This piece divides a countertop dosing machine: bowl recess and side bays below, pumps and hoppers above (150 N). Datum: cabinet centre and the piece's underside; x right, y rear.

- Corner angles: slots 10.3 × 1.8 at (±227,±159.6); posts begin at y ±159
- Wall tabs, 10 × 1.2: along y at (±146.6,±130) and (±128.4,140); along x at (±80,±91.6)
- M4 screws from below: (±195,±147), (±85,137)
- M4 press nuts, hole 5.4: (±64,0), (64,60), (−64,−60); for the rear panel at x 0 and ±170, 11 up, y 190
- Grommets, hole 14: (198,170); x 208 at y 121.7, 51.7, −18.3, −88.3, and these four turned half round
- Outlet plate beneath: its 66 × 154 slot stays open; hose ties reach x ±52
- Bund, welded tight into the central window: 110 × 156 outside, corners R2.7, 1.2 sheet, from the underside to 14 up
- Front panel's inside: y −188.8
- Side doors: outer face x ±245, lower edge 19 up

A burst hose spills 10 ml/s, which must run into the bays beyond x ±147. 500 a year.

The piece is a floor, a drip pan and a door frame at once, so it is one 304 sheet, 1.5 mm thick, laser-cut and bent. Flanges 18 mm high along both sides stiffen it, hold back a leak and form the rails under the doors, with 1 mm to spare. They end at the posts. A rear flange of the same height takes three nuts for the rear panel.

The central window is 110 × 156 mm. It leaves the outlet plate's slot open and passes the hose ties at x ±52, while the nuts at x ±64 keep sheet around them. A bare window would let a leak into the bowl; the bund welded into it stands 12.5 mm above the sheet and turns a leak on the sheet to the drains. It can't do so for a hose that bursts inside the bund, where the hoses end: that spills onto the outlet, over the bowl, and the need is missed there. Rigid steel tubes must lead from the outlet plate up and over the bund, so that every hose ends outside it. Inside the bund 107.6 × 153.6 mm stay free, so the ties clear it by 1.8 mm and the slot loses only 0.2 mm at each end.

Four 10 mm drains at (±165, ±172) lie outside the recess walls. One passes about 15 ml/s of thin sauce under 5 mm of liquid, more than the burst hose gives. Tabs at the corners and slots with 0.3 mm of play locate the walls for welding, so the case needs little fixturing.

CAD program (build123d, mm):

```python
"""Deck. Roof of the recess and the bays; its side flanges are the rails under the doors."""

from math import cos, radians, sin
from build123d import *

WIDTH, DEPTH, HEIGHT = 490, 380, 453
SKIN = 1.2
PLATE = 1.5
BEND_R = 1.5
SKIN_BEND, PLATE_BEND = SKIN + BEND_R, PLATE + BEND_R
POST = 31
SIDE_X, FACE_Y = WIDTH / 2, DEPTH / 2
SEAM_X, SEAM_Y = SIDE_X - POST, FACE_Y - POST
DECK_Z = 208
RAIL = 18
RECESS = 292
REAR_LIP, REAR_SCREW_XS, REAR_SCREW_ZS = 18, (-170, 0, 170), (DECK_Z + 11, HEIGHT - 10)
CLINCH_HOLE = 5.4
TAB, TAB_PLAY, POST_TAB, WALL_TAB_Y, PARTITION_TAB_X, BAY_TAB_Y = 10, 0.3, 13, 130, 80, 140  # tabs in slots locate the sheets for welding
DRAIN = 10
DRAIN_AT = (165, 172)
DRIVE_X = 184.5
MOUNT_X = DRIVE_X + PLATE
FOOT_SCREW = (195, 147)
PUMP_YS = (105, 35, -35, -105)
PORT = 16.7
HOSE_PLANE = 22
DIP_X, DIP_HOLE = MOUNT_X + HOSE_PLANE, 14
DECK_WINDOW = (110, 156)
OUTLET_SCREW = (64, 60)
THUMB_X = 64
WELL_Y = 91
RISER = (198, 170)  # the load cell's lead goes up here
BAY_X = 129
BRACKET_SCREW = (85, 137)
UP = (Align.CENTER, Align.CENTER, Align.MIN)


def block(xs, ys, zs, mode=Mode.ADD):
    """A box between two values on each axis."""
    with Locations((min(xs), min(ys), min(zs))):
        Box(max(xs) - min(xs), max(ys) - min(ys), max(zs) - min(zs), align=Align.MIN, mode=mode)


def rod(d, zs, at=((0, 0),), plane=Plane.XY, mode=Mode.ADD):
    """Round bosses between two heights over a plane."""
    with Locations(*[plane.location * Pos(x, y, min(zs)) for x, y in at]):
        Cylinder(d / 2, max(zs) - min(zs), align=UP, mode=mode)


def bore(d, zs, at=((0, 0),), plane=Plane.XY):
    rod(d, zs, at, plane, Mode.SUBTRACT)


def tabs(length, width, zs, at, plane=Plane.XY, mode=Mode.ADD):
    """Rectangular bosses between two heights over a plane."""
    with Locations(*[plane.location * Pos(x, y, min(zs)) for x, y in at]):
        Box(length, width, max(zs) - min(zs), align=UP, mode=mode)


def slots(length, width, zs, at, plane=Plane.XY):
    """The slots for tabs of that section."""
    tabs(length + TAB_PLAY, width + TAB_PLAY, zs, at, plane, Mode.SUBTRACT)


def flange(start, end, out, up, t, height, angle=90, r=None):
    """Bends a flange up from the edge start-end of a sheet's outer face; the sheet runs toward out, and height is measured outside."""
    r = r or max(BEND_R, t)
    start, end, a = Vector(start), Vector(end), radians(angle)
    along, across = Vector(cos(a), sin(a)) * (height - r - t), Vector(sin(a), -cos(a))
    outer, inner = Vector(0, r + t) + across * (r + t), Vector(0, r + t) + across * r
    with BuildSketch(Plane(start, out, Vector(out).cross(Vector(up)))) as section:
        with BuildLine():
            CenterArc((0, r + t), r + t, -90, angle)
            Polyline(outer, outer + along, inner + along, inner)
            CenterArc((0, r + t), r, -90, angle)
            Line((0, t), (0, 0))
        make_face()
    extrude(section.sketch, (end - start).length, (end - start).normalized())


def both(x, y):
    return [(x, y), (-x, -y)]


def mirrored(x, y):
    return [(x, y), (-x, y)]


def corners(x, y):
    return [(i * x, j * y) for i in (1, -1) for j in (1, -1)]


x, y = SIDE_X - PLATE_BEND, FACE_Y - PLATE_BEND
with BuildPart() as deck:
    block((-x, x), (-SEAM_Y, SEAM_Y), (0, PLATE))
    block((-SEAM_X, SEAM_X), (0, y), (0, PLATE))
    block((SKIN_BEND - SEAM_X, SEAM_X - SKIN_BEND), (SKIN - FACE_Y, 0), (0, PLATE))
    for s in (1, -1):
        flange((s * x, -SEAM_Y, 0), (s * x, SEAM_Y, 0), (s, 0, 0), (0, 0, 1), PLATE, RAIL)
    flange((-SEAM_X, y, 0), (SEAM_X, y, 0), (0, 1, 0), (0, 0, 1), PLATE, REAR_LIP)
    with BuildSketch():
        RectangleRounded(*DECK_WINDOW, SKIN_BEND)
    extrude(amount=PLATE, mode=Mode.SUBTRACT)
    bore(DIP_HOLE, (0, PLATE), [p for pump_y in PUMP_YS for p in both(DIP_X, pump_y + PORT)] + [RISER])
    bore(5, (0, PLATE), corners(*FOOT_SCREW) + [(s * BRACKET_SCREW[0], BRACKET_SCREW[1]) for s in (1, -1)])
    bore(CLINCH_HOLE, (0, PLATE), both(THUMB_X, 0) + both(*OUTLET_SCREW))
    bore(DRAIN, (0, PLATE), corners(*DRAIN_AT))
    tabs(TAB, SKIN, (0, PLATE), corners(SEAM_X + POST_TAB, SEAM_Y + SKIN / 2))
    slots(SKIN, TAB, (0, PLATE), corners((RECESS + SKIN) / 2, WALL_TAB_Y) + mirrored(BAY_X - SKIN / 2, BAY_TAB_Y))
    slots(TAB, SKIN, (0, PLATE), corners(PARTITION_TAB_X, WELL_Y + SKIN / 2))
    bore(CLINCH_HOLE, (-FACE_Y, -y), [(at, REAR_SCREW_ZS[0] - DECK_Z) for at in REAR_SCREW_XS], Plane.XZ)

result = deck.part
```
